A plastic wafer pod is held together without metal or glue. Six small screws per pod, 300,000 a year, fix its card holder and the cover of its door.

- Each passes a 4.8 mm hole in a wall 1.5 mm thick, then enters a blind No. 8-32 UNC thread, 9.5 mm deep, in polycarbonate.
- The head lies in a round recess 14.6 mm across. On the door it must stay below the face, 2.8 mm above the seat.
- The seat has radial notches every 45°, 0.2 mm deep and 1.2 mm wide, reaching 13 mm across. Use them to stop the screw from working loose.
- Hold 20 N of pull. That is a quarter of the full pod's 77 N, allowed for a door that sticks while four of these screws draw it out.
- Keep hold through repeated washing in deionised water and drying at 70 °C.
- Fitting is by hand, with a 3 mm hexagon key.

With metal and glue ruled out, the screw is injection moulded in PEI, which creeps less than polycarbonate under a steady pull at 70 °C.

The shank is 9.85 mm long. Less the 1.5 mm wall, that puts 8.35 mm into the boss, or two diameters of thread, and it ends about 1 mm before the thread does. At the thread's root the section is about 8 mm², so 20 N gives 20 / 8 = 2.5 MPa. The shank is solid, as a core would leave too little at a root only 3.2 mm across.

The head is 14 mm across, with 0.3 mm of play all round in its recess, and 2.5 mm high, so it stays 0.3 mm below the door's face. The hexagon socket is 1.3 mm deep and leaves 1.2 mm of head beneath it.

A ridge 12 mm long and 0.2 mm high crosses the head's underside. It clicks into the seat's notches at each eighth of a turn and locks the screw.

The model, in FreeCAD:

```python
"""Stud."""

from math import cos, pi, radians, sin, tan

import FreeCAD as App
import Part
from FreeCAD import Vector

DRAFT = 0.7
STUD = (4.17, 0.794, 9.85)
HEAD_D = 14
LOCK_H = 0.2
STUD_H = 2.5


def peg(origin, normal, d, length, draft=DRAFT):
    """A round boss or core, d across at the plane, thinning along its normal."""
    if draft:
        return Part.makeCone(d / 2, d / 2 - length * tan(radians(draft)), length, origin, normal)
    return Part.makeCylinder(d / 2, length, origin, normal)


def ridge(length):
    """The ridge under a screw's head that locks it."""
    x = -length / 2
    points = [Vector(x, -0.6, 0), Vector(x, 0.6, 0), Vector(x, 0, -LOCK_H)]
    profile = Part.Face(Part.makePolygon(points + points[:1]))
    return profile.extrude(Vector(length, 0, 0))


screw = STUD
high = STUD_H
key = 3

head = peg(Vector(0, 0, 0), Vector(0, 0, 1), HEAD_D, high)
head = head.makeFillet(1, [e for e in head.Edges if e.CenterOfMass.z > high - 0.01])

shank = peg(Vector(0, 0, 0), Vector(0, 0, -1), screw[0], screw[2], 0)
part = head.multiFuse([shank, ridge(HEAD_D - 2)]).removeSplitter()

corner_r = (key / 2 + 0.05) / cos(pi / 6)
corners = [Vector(corner_r * cos(i * pi / 3), corner_r * sin(i * pi / 3), high) for i in range(6)]
socket = Part.Face(Part.makePolygon(corners + corners[:1])).extrude(Vector(0, 0, 1.2 - high))

result = part.cut(socket)
Part.show(result)
```
